Dirt basket of a pool robot, lifted out from above by the owner. Water enters through the floor and leaves through fine mesh in the two long sides.

Datum: centre of the basket's place on the hull's floor; x along the robot, z up.
- Inlet collar: 28 × 154 mm, 12 mm high, centred.
- Room: x −47 to 41, y ±121.
- The shut lid's underside has a radius of 302.5 mm about x −110, z −105. No gap there may pass 0.18 mm sand.
- Inlet flap: a 4 mm pin at x −21, z 26.3, bare at |y| 57.3 to 67.7. It closes on a seat at z 24 and opens 70°.
- A 12 mm carrying bar crosses along x at z 144. PP mesh is welded on.

Wet dirt weighs 30 N. Blocked mesh may see 8 kPa outward. 10,000 a year.

Mesh and bar are welded on, so the basket is PP like the mesh, injection moulded with 2 mm walls. It is 68 × 230 mm at the floor and widens by 1.3° a side, which frees it from mould and hull alike.

The rim follows the lid's curve 1.5 mm under it and carries a lip of soft TPE. A bare rim would need a gap finer than the sand, such as 0.1 mm, but a PP moulding up to 187 mm high varies by about ±0.5 mm, so it would let sand pass or keep the lid from shutting. The lip is 0.8 mm thick, stands 2.8 to 3 mm above the rim and curls inward. The lid bends it down, and the water in the basket presses it against the lid. With the rim 1 to 2 mm under the lid, the lip still has 0.8 mm to spare for what lid and hull vary. In 20 Shore A it pushes the lid up with about 7 N, and with nearly 30 N where the rim is only 1 mm under the lid. Whether the lid stays shut then is to be tried on the first mouldings. A 24 mm high sleeve slips over the inlet collar, and its top is the flap's seat. Two hooks with opposing fingers take the flap's pin as a snap fit.

Each long wall has eight windows of 48 × 56 mm, 43,000 mm² in all. The bars between them are 5 mm wide. At 1 kPa an upright bar, 117 mm long, bends at 27 MPa, about all that PP bears. Above that the welded mesh must carry the load as a membrane. A fully blocked basket is the weak case: at 8 kPa the same sum gives 218 MPa, eight times what the bars bear, and nothing shows that the mesh can make up for it. The part as drawn misses this need. Before it is made, each long wall must get seven upright bars in place of three, 5 mm wide and 26.5 mm apart, with their outer faces at x −40 and 36 and their ends sloped, so that they don't catch when the basket is lifted. For this the long wall on the +x side must move 4 mm inward and the carrying bar lose 4 mm of length; otherwise the bars would all but close the water's way between that wall and the hull. They are then 6.4 mm deep at mid-height, bend at 11 MPa and bulge by about 4 mm, for which there is room. Two more cross bars, at y ±60 and z 144, must tie the rims of the long walls together. The changed basket is to be tested fully blocked.

Slides form the windows and the bar's holes. The lip is moulded on in a second shot, in a TPE grade that bonds to PP, and is soft enough to be stripped off the core.

The part in CadQuery (millimetres):

```python
"""Filter basket. Its rim follows the shut lid, which bends down the soft lip on it."""

import math
import cadquery as cq

SIDES = (-1, 1)
WALL = 2.5  # of the lid
DRAFT = 1
FLOOR_Z = -32
CHASSIS_WALL = 3
FLOOR_TOP = FLOOR_Z + CHASSIS_WALL
INLET_X = 110
INLET_L = 150
INLET_W = 24
ARCH_R = 305
ARCH_TOP = 171
ARCH_Z = ARCH_TOP - ARCH_R
BASKET_L, BASKET_W, BASKET_WALL, BASKET_DRAFT, SLEEVE_H = 68, 230, 2, 1.3, 24  # at its floor
WINDOW_W = 48
WINDOW_H = 56
WINDOW_BAR = 5
WINDOW_Z = 12
RIM_GAP = 1.5  # from the rim to the lid; the lip closes it
LIP_H, LIP_T, LIP_EDGE, LIP_INSET = 3, 0.8, 4, 0.4  # as moulded, before the lid bends it down
BAR_D = 12
BAR_L = 75
BAR_Z = 144
FLAP_X = -21
FLAP_PIN_D = 4


def lean(height, angle=DRAFT):
    return height * math.tan(math.radians(angle))


def rounded(length, width, radius):
    return cq.Sketch().rect(length, width).vertices().fillet(radius)


def rib(x, y, points, thickness):
    """A rib of the side view (r, z) at x, y; it thins toward z."""
    z0 = min(p[1] for p in points)
    half = lambda z: thickness / 2 - lean(z - z0, 0.6)
    wires = [cq.Wire.makePolygon([cq.Vector(x + r, y + s * half(z), z) for r, z in points], close=True) for s in SIDES]
    return cq.Workplane(obj=cq.Solid.makeLoft(wires, True))


def arch(drop=0, width=600):
    """All that lies under the lid's arched top, lowered by drop, in the basket's frame."""
    return (
        cq.Workplane("XZ", origin=(-INLET_X, width / 2, ARCH_Z - FLOOR_TOP))
        .circle(ARCH_R - drop)
        .extrude(width)
    )


def basket_form(inset=0, height=200):
    """A filter basket in its own frame: z up from the chassis's floor, +x toward the robot's end."""
    grow = 2 * lean(height, BASKET_DRAFT) - 2 * inset
    return (
        cq.Workplane(cq.Plane((0, 0, height), (1, 0, 0), (0, 0, -1)))
        .placeSketch(rounded(BASKET_L + grow, BASKET_W + grow, 9 - inset))
        .extrude(height - inset, taper=BASKET_DRAFT)
    )


def lip_form(inset=0):
    """The outside of the rim's lip, curling inward, with all that lies under it; with inset the room in it."""
    return (
        basket_form(LIP_INSET + inset)
        .intersect(arch(WALL + RIM_GAP - LIP_H + inset))
        .faces(">Z")
        .edges()
        .fillet(LIP_EDGE - inset)
    )


WINDOWS = [((k - 1.5) * (WINDOW_W + WINDOW_BAR), WINDOW_Z + WINDOW_H / 2 + row * (WINDOW_H + WINDOW_BAR)) for k in range(4) for row in range(2)]
FLAP_Z = SLEEVE_H + 2.3
FLAP_HOOK_Y = 66
FLAP_FINGER_Y = 59
FORK_T = 3
FLAP_SEAT, FLAP_BARB = FLAP_PIN_D / 2 + 0.15, 0.8  # the pin snaps in between each hook and its finger
SLEEVE_W, SLEEVE_LONG = INLET_W + 5.4, INLET_L + 5.4


def hook_mouth(s):
    """The room under a hook, open toward the inner wall."""
    return (
        cq.Workplane("XZ", origin=(FLAP_X, s * FLAP_HOOK_Y + (FORK_T + 2) / 2, FLAP_Z))
        .polyline([(-30, -FLAP_SEAT - 0.5), (FLAP_SEAT, -FLAP_SEAT), (FLAP_SEAT, FLAP_SEAT), (-30, FLAP_SEAT + 0.5)])
        .close()
        .extrude(FORK_T + 2)
        .edges("|Y").edges(">X").edges("<Z").fillet(FLAP_SEAT - 0.2)
        .edges("|Y").edges(">X").edges(">Z").fillet(0.8)
    )


part = basket_form().cut(basket_form(BASKET_WALL)).intersect(arch(WALL + RIM_GAP))

sleeve = (
    cq.Workplane("XY", origin=(0, 0, 1))
    .placeSketch(rounded(SLEEVE_W + 4, SLEEVE_LONG + 4, 8.7))
    .extrude(SLEEVE_H - 1, taper=DRAFT)
)
sleeve_room = (
    cq.Workplane("XY")
    .placeSketch(rounded(SLEEVE_W, SLEEVE_LONG, 6.7))
    .extrude(SLEEVE_H + 1, taper=DRAFT)
)
part = part.union(sleeve).cut(sleeve_room)

window = cq.Workplane("XY").box(4, WINDOW_W, WINDOW_H).edges("|X").fillet(3)
tip = FLAP_PIN_D - FLAP_BARB - FLAP_SEAT
hook = [(-1.6, 1), (5.4, 1), (4.7, FLAP_Z + 5), (3, FLAP_Z + 5), (tip, FLAP_Z + 3), (tip - 0.1, FLAP_Z), (-1.2, FLAP_Z)]
finger = [(-6, 1), (0.3 - FLAP_SEAT, 1), (-FLAP_SEAT, FLAP_Z + 3), (-3.4, FLAP_Z + 5), (-4.6, FLAP_Z + 5)]
for s in SIDES:
    for y, z in WINDOWS:
        part = part.cut(window.translate((s * (BASKET_L / 2 + lean(z, BASKET_DRAFT) - 1), y, z)))
    part = part.union(rib(FLAP_X, s * FLAP_HOOK_Y, hook, FORK_T))
    part = part.union(rib(FLAP_X, s * FLAP_FINGER_Y, finger, FORK_T))
for s in SIDES:
    part = part.cut(hook_mouth(s))

bar = cq.Workplane("YZ", origin=(-BAR_L, 0, BAR_Z)).circle((BAR_D + 0.1) / 2).extrude(2 * BAR_L)
part = part.cut(bar)

# soft TPE, moulded onto the PP rim; its root is drawn 1 mm into the wall
mouth = (
    cq.Workplane("XY", origin=(0, 0, 100))
    .placeSketch(rounded(BASKET_L, BASKET_W, 5))
    .extrude(100)
)
lip = (
    lip_form()
    .cut(lip_form(LIP_T))
    .cut(arch(WALL + RIM_GAP + 1))
    .cut(mouth)  # the mouth stays as wide as the floor
)

result = part.union(lip)
```
